Housing for a 90° air actuator, 2,000 a year, dry air at 0.7 MPa. Datum: shaft axis at the underside; millimetres.
- Piston: lengthwise, 5.5 ahead, 6.5 up. Seals suit a 6 bore, 6.2 across when free, and work beyond 6.3 either side of the middle.
- Pinion: 8.8 across, 4 to 9 up.
- Bearings: 9 × 3 from 0.5 up; 10 × 3 from 9.6 up, pushing rearward with 189 N.
- Retainer: 19.9 disc, cut flat 5.45 behind, 1.9 thick, underside 11.5 up, below the top face; three M2 at radius 7.6, one ahead, two 21° behind sideways.
- End covers: M8 × 0.5, shoulder 3.7 behind the face, then a 6.44 spigot with O-ring.
- Stop holder on top: two M3, 16 apart, 11.6 ahead.
- Machine: wall 5.5 behind, two M4, 20 apart, 7 up; or plate, two M3 or M4, 30 apart, 2 behind.
- Front: M3 air fittings, 4 mm round switches.
- Length: 48 at most.

The switch groove runs the full length, so I extrude the section in 6063-T6, saw it, and machine the rest. The block is 43 × 19.5 × 13.5 mm. Anodising gives the seals a hard bore.

The pinion's pocket and the front M2 thread break into the cylinder. I undercut its middle to 6.6 mm over 7.8 mm, with 20° ramps, so a 6.2 mm seal lip passes their edges untouched and is closed again gently. The ramps end 4.7 mm from the middle, clear of the working seals.

The upper bearing's seat leaves 0.5 mm of wall at the rear face. I estimate 130 MPa there, against a yield of 200, and accept it because the wall position is fixed. The lower bearing stands on a 0.5 mm lip.

The plate holes are tapped M4 right through and counterbored from both faces, so M4 screws go into them or M3 screws through them. A 1 mm drilling joins each front port to its end of the cylinder.

The model, in build123d:

```python
"""Body."""

from math import cos, radians, sin, tan
from build123d import *

M2, M3, M4 = (2, 0.4), (3, 0.5), (4, 0.7)
COVER_THREAD = (8, 0.5)  # short, to clear the front port: its three full turns bear 2 kN, and the air pushes with 23 N
DRILL_POINT = 140
EDGE, FINE_EDGE, THREAD_EDGE = 0.2, 0.15, 0.1  # broken edges
BODY_L, BODY_W, BODY_H = 43, 19.5, 13.5
REAR_Y = -5.5
FRONT_Y = REAR_Y + BODY_W
BODY_CORNER, BODY_END_EDGE = 0.3, 0.25
CHANNEL_DEPTH = 0.3
TOP_CHANNEL, BOTTOM_CHANNEL = (1.7, 8.3), (5.1, 10.1)
GROOVE_D, GROOVE_MOUTH, GROOVE_Y, GROOVE_Z = 4.2, 3.2, 11.8, 3.2  # round groove for 4 mm cylinder switches
GROOVE_EDGE = 0.3
BORE_D, BORE_Y, BORE_Z = 6, 5.5, 6.5
MOUNT_PITCH, MOUNT_Y = 30, REAR_Y + 3.5  # M4 through: M4 screws go into them or M3 screws through them, from either face
MOUNT_BORE_D, MOUNT_BORE_DEPTH = 5.8, 3.5
SIDE_PITCH, SIDE_Z, SIDE_DEPTH = 20, 7, 5  # M4 for side mounting
PORT_PITCH, PORT_Z, PORT_DEPTH = 32.4, 9.5, 3.7  # M3 x 0.5 air ports
PASSAGE_D, PASSAGE_SHIFT, PASSAGE_DEPTH = 1, 0.5, 7.5  # set in and down from the port's axis, to clear the cover
RECESS_D, RECESS_DEPTH = 20, 2
RECESS_Z = BODY_H - RECESS_DEPTH
LIP_D = 7.2  # the opening underneath; its lip carries the lower bearing's outer ring
LIP_H = 0.5
END_MOUTH_D = 8.8
END_TAP_DEPTH, END_SHOULDER = 3, 3.8
SEAT_D, SEAT_DEPTH, SEAT_MOUTH_D = 6.5, 6.4, 6.8  # where the cover's O-ring seals
BORE_MOUTH_D, SEAL_LEAD_ANGLE = 6.4, 30  # lead-in for the piston's seals
UNDERCUT_D, UNDERCUT_L, UNDERCUT_ANGLE = 6.6, 7.8, 20
LOWER_OD = 9
LOWER_W = 3
UPPER_OD = 10
LOWER_SEAT_D, UPPER_SEAT_D = LOWER_OD + 0.01, UPPER_OD + 0.01  # H7
UPPER_SINK = 1.9  # so deep the upper bearing sits in the body, with its ball track; the rest of it pilots the retainer
UPPER_SEAT_DEPTH, POCKET_D = UPPER_SINK + 0.2, 9.4  # the lower bearing drops through the pinion's pocket
LOWER_SHOULDER = LIP_H + LOWER_W
RETAINER_SCREW_R, RETAINER_SCREW_ANGLES = 7.6, (90, 180 + 21, -21)
RETAINER_TAP_DEPTH = 2.8
HOLDER_PITCH, HOLDER_SCREW_Y = 16, REAR_Y + 17.1
HOLDER_TAP_DEPTH = 5.8
SIDES = (-1, 1)
UNDER_TOP = (Align.CENTER, Align.CENTER, Align.MAX)


def core_d(thread):
    return thread[0] - thread[1]


def drilled_depth(thread, depth):
    """A tap needs 1.5 pitches of hole under its tip."""
    return depth + 1.5 * thread[1] + 0.05


def point_length(d, angle=DRILL_POINT):
    return d / 2 / tan(radians(angle / 2))


def retainer_screws():
    return [(RETAINER_SCREW_R * cos(radians(a)), RETAINER_SCREW_R * sin(radians(a))) for a in RETAINER_SCREW_ANGLES]


def drill_hole(d, depth):
    """A blind hole with its drill point, at each current location."""
    Cylinder(d / 2, depth, align=UNDER_TOP, mode=Mode.SUBTRACT)
    with Locations((0, 0, -depth)):
        Cone(0, d / 2, point_length(d), align=UNDER_TOP, mode=Mode.SUBTRACT)


def chamfer_mouth(d, size=EDGE, angle=45):
    """A lead-in on a hole of that diameter, at each current location."""
    Cone(d / 2, d / 2 + size, size / tan(radians(angle)), align=UNDER_TOP, mode=Mode.SUBTRACT)


def tap_hole(thread, depth, flat_bottom=False):
    """A blind tapped hole, at each current location."""
    Cylinder(thread[0] / 2, depth, align=UNDER_TOP, mode=Mode.SUBTRACT)
    chamfer_mouth(thread[0], THREAD_EDGE)
    if flat_bottom:
        Cylinder(core_d(thread) / 2, drilled_depth(thread, depth), align=UNDER_TOP, mode=Mode.SUBTRACT)
    else:
        drill_hole(core_d(thread), drilled_depth(thread, depth))


def body_section():
    """The extruded profile, drawn with y across and z up."""
    with BuildSketch() as section:
        with Locations((REAR_Y, 0)):
            Rectangle(BODY_W, BODY_H, align=Align.MIN)
        chamfer(section.vertices(), BODY_CORNER)
        for (y0, y1), z, inward in ((TOP_CHANNEL, BODY_H, -1), (BOTTOM_CHANNEL, 0, 1)):
            floor = z + inward * CHANNEL_DEPTH
            Polygon(*[(y0, z), (y1, z), (y1 - CHANNEL_DEPTH, floor), (y0 + CHANNEL_DEPTH, floor)][::inward], align=None, mode=Mode.SUBTRACT)
        with Locations((GROOVE_Y, GROOVE_Z)):
            Circle(GROOVE_D / 2, mode=Mode.SUBTRACT)
            Rectangle(GROOVE_D, GROOVE_MOUTH, align=(Align.MIN, Align.CENTER), mode=Mode.SUBTRACT)
        chamfer(section.vertices().group_by(Axis.X)[-1].sort_by(Axis.Y)[1:3], GROOVE_EDGE)
    return section.sketch


with BuildPart() as body:
    extrude(Plane.YZ * body_section(), amount=BODY_L / 2, both=True)
    ends = body.faces().sort_by(Axis.X)
    chamfer(ends[0].edges() + ends[-1].edges(), BODY_END_EDGE)

    # cylinder bore, with a thread, a shoulder and an O-ring seat at each end
    with Locations((0, BORE_Y, BORE_Z)):
        Cylinder(BORE_D / 2, BODY_L, rotation=(0, 90, 0), mode=Mode.SUBTRACT)
    with Locations(*[Plane((s * BODY_L / 2, BORE_Y, BORE_Z), z_dir=(s, 0, 0)) for s in SIDES]):
        for d, depth in ((COVER_THREAD[0], END_TAP_DEPTH), (core_d(COVER_THREAD), END_SHOULDER), (SEAT_D, SEAT_DEPTH)):
            Hole(d / 2, depth)
        chamfer_mouth(COVER_THREAD[0], (END_MOUTH_D - COVER_THREAD[0]) / 2)
        with Locations((0, 0, -END_SHOULDER)):
            chamfer_mouth(SEAT_D, (SEAT_MOUTH_D - SEAT_D) / 2, SEAL_LEAD_ANGLE)
        with Locations((0, 0, -SEAT_DEPTH)):
            chamfer_mouth(BORE_D, (BORE_MOUTH_D - BORE_D) / 2, SEAL_LEAD_ANGLE)

    # undercut in the middle of the bore
    with Locations((0, BORE_Y, BORE_Z)):
        Cylinder(UNDERCUT_D / 2, UNDERCUT_L, rotation=(0, 90, 0), mode=Mode.SUBTRACT)
    with Locations(*[Plane((s * UNDERCUT_L / 2, BORE_Y, BORE_Z), z_dir=(-s, 0, 0)) for s in SIDES]):
        chamfer_mouth(BORE_D, (UNDERCUT_D - BORE_D) / 2, UNDERCUT_ANGLE)

    # retainer recess, upper bearing seat, pinion pocket, lower bearing seat and its opening
    with Locations((0, 0, BODY_H)):
        Hole(RECESS_D / 2, RECESS_DEPTH)
        chamfer_mouth(RECESS_D)
        Hole(POCKET_D / 2, BODY_H - LOWER_SHOULDER)
        Hole(LOWER_SEAT_D / 2, BODY_H - LIP_H)
        Hole(LIP_D / 2)
    chamfer(body.edges().filter_by(Axis.X).filter_by_position(Axis.Z, RECESS_Z - EDGE, RECESS_Z + EDGE), FINE_EDGE)
    with Locations((0, 0, RECESS_Z)):
        Hole(UPPER_SEAT_D / 2, UPPER_SEAT_DEPTH)
        chamfer_mouth(UPPER_SEAT_D, FINE_EDGE)
    with Locations((0, 0, RECESS_Z - UPPER_SEAT_DEPTH)):
        chamfer_mouth(POCKET_D)
    with Locations((0, 0, LOWER_SHOULDER)):
        chamfer_mouth(LOWER_SEAT_D, FINE_EDGE)
    with Locations(Plane((0, 0, 0), z_dir=(0, 0, -1))):
        chamfer_mouth(LIP_D)

    # retainer threads: the front one ends in the undercut, which carries no air and which no seal touches
    with Locations(*[(x, y, RECESS_Z) for x, y in retainer_screws()]):
        tap_hole(M2, RETAINER_TAP_DEPTH)

    # mounting threads, counterbored from both faces
    with Locations(*[Plane((s * MOUNT_PITCH / 2, MOUNT_Y, z), z_dir=(0, 0, up)) for s in SIDES for z, up in ((BODY_H, 1), (0, -1))]):
        CounterBoreHole(M4[0] / 2, MOUNT_BORE_D / 2, MOUNT_BORE_DEPTH)
        chamfer_mouth(MOUNT_BORE_D)
        with Locations((0, 0, -MOUNT_BORE_DEPTH)):
            chamfer_mouth(M4[0], THREAD_EDGE)
    with Locations(*[Plane((s * SIDE_PITCH / 2, REAR_Y, SIDE_Z), z_dir=(0, -1, 0)) for s in SIDES]):
        tap_hole(M4, SIDE_DEPTH)
    with Locations(*[(s * HOLDER_PITCH / 2, HOLDER_SCREW_Y, BODY_H) for s in SIDES]):
        tap_hole(M3, HOLDER_TAP_DEPTH)

    # front ports and their drillings into the end rooms
    with Locations(*[Plane((s * PORT_PITCH / 2, FRONT_Y, PORT_Z), z_dir=(0, 1, 0)) for s in SIDES]):
        tap_hole(M3, PORT_DEPTH, flat_bottom=True)
    with Locations(*[Plane((s * (PORT_PITCH / 2 - PASSAGE_SHIFT), FRONT_Y, PORT_Z - PASSAGE_SHIFT), z_dir=(0, 1, 0)) for s in SIDES]):
        drill_hole(PASSAGE_D, PASSAGE_DEPTH)

result = body.part
```
